The upright aluminium spine of a robot's lift column is bolted down at its foot and needs steadying where it passes a welded steel frame. Take the spine's flat front face and the frame's top face as datums. The spine has two M5 threads, 30 mm either side of the middle and 40 mm above the frame's top. The frame begins 25 mm from the spine and has two M5 nuts at the same spacing, 52 mm from it; a cable grommet begins at 76 mm. The frame may lie 3 mm out in height or fore and aft, and 1 mm sideways, and must not pull the spine out of true. The arm above pushes with up to 220 N horizontally at its shoulder, which the lift raises to 900 mm above the frame's top; the spine's foot stands 574 mm below the frame's top. Sixty a year are needed, for dry indoor use.

Two faces at right angles, each with two screws, call for an angle bracket. It is laser-cut from 3 mm steel and folded once, with a 3 mm inside radius.

The legs are 60 mm up the spine and 72 mm along the frame, which stops short of the grommet. The width of 100 mm leaves metal outside the screws at ±30 mm.

All four holes are slots, 12 × 8 mm. Round an M5 screw they give 3.5 mm each way along and 1.5 mm across, which covers the frame's errors. They run upright on one leg and fore and aft on the other, so the spine stays where its foot puts it. The screws are tightened last, over wide washers.

The arm pushes 1,474 mm above the foot, and the brace holds the spine at 614 mm. With the foot taken as a hinge, the brace bears 220 × 1,474 / 614, or about 530 N. At 40 mm height this bends the plate with about 20 N m. Across the slots 84 mm of width remain, so the stress is about 160 MPa, below the steel's 235 MPa yield.

CAD program (FreeCAD, mm):

```python
"""Brace. x runs forward, with the spine's front face at x = 20; z runs up, with the frame's top at z = 637."""

import math

import FreeCAD as App
import Part
from FreeCAD import Vector

SHEET = 3.04
WALL = 3
DECK = 640
TOP_Z = DECK - WALL
BEND = 3
SPINE_D = 70
SPINE_Y = -50
BRACE_W, BRACE_H, BRACE_L, BRACE_X, BRACE_Z, BRACE_Y = 100, 60, 72, 30, 677, 72
FLOAT_SLOT = (12, 8)


def folded_section(x, y, z, height, length, t, radius):
    """An L-shaped strip of thickness t with its outer corner at (x, y, z), with that inside radius."""
    outer = radius + t
    cx, cz = x + outer, z + outer
    mid = math.sqrt(0.5)

    def bend(r):
        return Part.Arc(
            Vector(cx - r, y, cz),
            Vector(cx - r * mid, y, cz - r * mid),
            Vector(cx, y, cz - r),
        ).toShape()

    def line(a, b):
        return Part.LineSegment(Vector(a[0], y, a[1]), Vector(b[0], y, b[1])).toShape()

    return Part.Face(Part.Wire([
        line((x, z + height), (x, cz)),
        bend(outer),
        line((cx, z), (x + length, z)),
        line((x + length, z), (x + length, z + t)),
        line((x + length, z + t), (cx, z + t)),
        bend(radius),
        line((x + t, cz), (x + t, z + height)),
        line((x + t, z + height), (x, z + height)),
    ]))


def pair(x, y, z, rotation):
    return [App.Placement(Vector(x, side * y, z), rotation) for side in (-1, 1)]


SPINE_FRONT = SPINE_Y + SPINE_D
UPRIGHT = App.Rotation(Vector(0, 1, 0), Vector(0, 0, 1), Vector(1, 0, 0), "ZXY")
FLAT = App.Rotation(Vector(0, 0, 1), -90)
BRACE_SLOTS = (pair(SPINE_FRONT + SHEET, BRACE_X, BRACE_Z, UPRIGHT)
               + pair(BRACE_Y, BRACE_X, TOP_Z + SHEET, FLAT))


def float_slots(places):
    """The slots of a bent piece, each long along the y of its place."""
    length, width = FLOAT_SLOT
    r = width / 2
    h = length / 2 - r
    slot = Part.Face(Part.Wire([
        Part.LineSegment(Vector(r, -h, 0), Vector(r, h, 0)).toShape(),
        Part.Arc(Vector(r, h, 0), Vector(0, h + r, 0), Vector(-r, h, 0)).toShape(),
        Part.LineSegment(Vector(-r, h, 0), Vector(-r, -h, 0)).toShape(),
        Part.Arc(Vector(-r, -h, 0), Vector(0, -h - r, 0), Vector(r, -h, 0)).toShape(),
    ])).extrude(Vector(0, 0, -SHEET))
    return [slot.transformed(place.toMatrix()) for place in places]


section = folded_section(SPINE_FRONT, -BRACE_W / 2, TOP_Z, BRACE_H, BRACE_L, SHEET, BEND)
brace = section.extrude(Vector(0, BRACE_W, 0))
for slot in float_slots(BRACE_SLOTS):
    brace = brace.cut(slot)

result = brace
Part.show(result)
```
